A drive board inside a robot joint makes 16 W in its power switches, which should stay within 25 K of the cast housing. Measured from the joint's axis along one radius, the switches lie in two fields from 23 to 59 mm out, each 10.5 to 28 mm to one side of that radius. Two cable plugs rise between them, the motor's 37 mm out and the brake's 58 mm out. Soft pads, 6 W/mK and 2.4 mm thick when pressed, lie on top. The housing offers a milled shelf from 73 mm radius outward, level with the tops of the pressed pads, with M4 threads at 80 mm radius, at −30°, 0° and 30°. The piece must pass a bore of 91 mm radius and clear a cable tube of 18 mm radius. 96 are wanted a year.

Heat has to travel about 32 mm outward, from the middle of the switches to the shelf, on both sides of the plugs. That makes a fork: two prongs over the switches and a curved rim on the shelf.

It is cut by laser from 8 mm 6061-T6, which conducts well and stays flat under its screws. Each prong is 17.5 mm wide, as its field of switches, and 21 mm between them leave both plugs free. The prongs start 23 mm from the axis, clear of the cable tube. The rim ends at 86 mm radius, 5 mm inside the bore, and has three 4.5 mm holes.

Two pads in parallel give 0.32 K/W. The prongs give 0.032 / (167 × 0.00014) / 2 = 0.68 K/W. With the joint to the shelf I expect 1.2 K/W, so 16 W raise the switches' side by about 20 K. That is to be measured.

CAD program (FreeCAD, mm):

```python
"""Heat spreader."""

import math

import FreeCAD as App
import Part
from FreeCAD import Vector


class SPREADER:
    """A group of named sizes."""

    t = 8
    prongs = (10.5, 28)
    tip = 23
    rim = (69, 86)
    half = 55
    screw = 4
    screws = (-30, 0, 30)
    pcd = 160


CLEAR = {3: 3.4, 4: 4.5, 5: 5.5, 6: 6.6, 8: 9, 10: 11, 12: 13.5}


def circle_of(pcd, count, start=0):
    return [(pcd / 2 * math.cos(math.radians(start + 360 * k / count)), pcd / 2 * math.sin(math.radians(start + 360 * k / count))) for k in range(count)]


SPREADER.bolts = [circle_of(SPREADER.pcd, 1, angle)[0] for angle in SPREADER.screws]


def spreader_holes():
    return [Part.makeCylinder(CLEAR[SPREADER.screw] / 2, SPREADER.t + 2, Vector(x, y, -1)) for x, y in SPREADER.bolts]


def make_heat_spreader():
    """Pads, fork and shelf come to 1.2 K/W, so that the bridge's 16 W at the rated torque leave it 20 K over the housing."""
    s = SPREADER
    x_in, x_out = (math.sqrt(r**2 - s.half**2) for r in s.rim)
    outline = Part.Wire([
        Part.Arc(Vector(x_out, -s.half, 0), Vector(s.rim[1], 0, 0), Vector(x_out, s.half, 0)).toShape(),
        Part.LineSegment(Vector(x_out, s.half, 0), Vector(x_in, s.half, 0)).toShape(),
        Part.Arc(Vector(x_in, s.half, 0), Vector(s.rim[0], 0, 0), Vector(x_in, -s.half, 0)).toShape(),
        Part.LineSegment(Vector(x_in, -s.half, 0), Vector(x_out, -s.half, 0)).toShape(),
    ])
    fork = Part.Face(outline).extrude(Vector(0, 0, s.t))
    width = s.prongs[1] - s.prongs[0]
    prongs = [
        Part.makeBox(s.rim[0] - s.tip, width, s.t, Vector(s.tip, side * sum(s.prongs) / 2 - width / 2, 0))
        for side in (-1, 1)
    ]
    fork = fork.multiFuse(prongs).removeSplitter()
    return fork.cut(spreader_holes())


result = make_heat_spreader()
Part.show(result)
```
